- Joins a hand grip to the edge of a swinging motor plate. Pulling the grip sideways tightens the drive belt.
- Datum: a flat on the plate's edge; the axis points straight out from it.
- The plate is 14 mm thick and tapped M8, 14 mm deep, in the middle of that edge.
- The grip is a taper handle, 52 mm long and 13 to 19 mm across, with an M8 socket 16 mm deep.
- An ear of the plate runs beside the axis: 7 mm from it at the flat, 15 mm from it where the ear ends, 31 mm out. Fingers need room there.
- Pull: up to 230 N, at worst on the grip's far end.
- Dry, indoors. 200 a year.

The ear decides the length. Right at the flat the grip would almost touch it. A 26 mm rod brings the grip out to where the ear's edge is 13.7 mm from the axis, which leaves 7 mm beside the grip's foot. The rod itself is 10 mm in diameter and passes the ear with under 2 mm to spare.

Bending decides the steel. The weakest section is the thread's relief at the plate, 6.2 mm across. It runs 2.5 mm into the plate, to the first thread. With 230 N at the grip's far end, 78 mm out, its inner end sees 18.5 N m, or 791 MPa if the shoulder gives no help. Mild steel would bend. Quenched and tempered 42CrMo4 in this size yields at around 900 MPa, so it holds, with little in hand.

Each end is an M8 stud turned from bright bar, 12 mm long for the plate and 14 mm for the grip, both shorter than their threads so the shoulders seat. The rod is zinc plated and baked straight afterwards, because hydrogen from the plating bath can make steel this strong brittle.

CAD program (build123d, mm):

```python
"""Tension rod."""

from build123d import *

COARSE = {3: 0.5, 4: 0.7, 5: 0.8, 6: 1, 8: 1.25, 10: 1.5, 12: 1.75}
RELIEF = {1.25: (2.5, 0.9), 1.5: (3, 1.1), 1.75: (3.5, 1.2)}  # width and depth of a thread's relief, by its pitch
TENSION_ROD_D = 10
TENSION_ROD_L = 26
TENSION_STUDS = (12, 14)


def outline(points, plane=Plane.XY):
    """A closed outline through (u, v) or (u, v, corner radius)."""
    with BuildSketch() as sketch:
        with BuildLine():
            Polyline(*[p[:2] for p in points], close=True)
        make_face()
        for u, v, radius in (p for p in points if len(p) > 2):
            fillet(sketch.vertices().sort_by_distance((u, v, 0))[0], radius)
    return plane * sketch.sketch


def turned(profile, mode=Mode.ADD):
    """Revolves (radius, z) or (radius, z, corner radius) about z."""
    revolve(outline(profile, Plane.XZ), Axis.Z, mode=mode)


def stud_end(d, shoulder, tip, pitch=None):
    """A threaded end as (radius, z), from its shoulder through the relief and over the chamfer to the axis."""
    (width, depth), way, r = RELIEF[pitch or COARSE[d]], 1 if tip > shoulder else -1, d / 2
    return [(r - depth, shoulder), (r - depth, shoulder + way * width), (r, shoulder + way * width), (r, tip - way * depth), (r - depth, tip), (0, tip)]


d = TENSION_ROD_D
length = TENSION_ROD_L
thread_d = 8
studs = TENSION_STUDS

with BuildPart() as rod:
    turned([*stud_end(thread_d, 0, -studs[0])[::-1], (d / 2, 0), (d / 2, length), *stud_end(thread_d, length, length + studs[1])])

result = rod.part
```
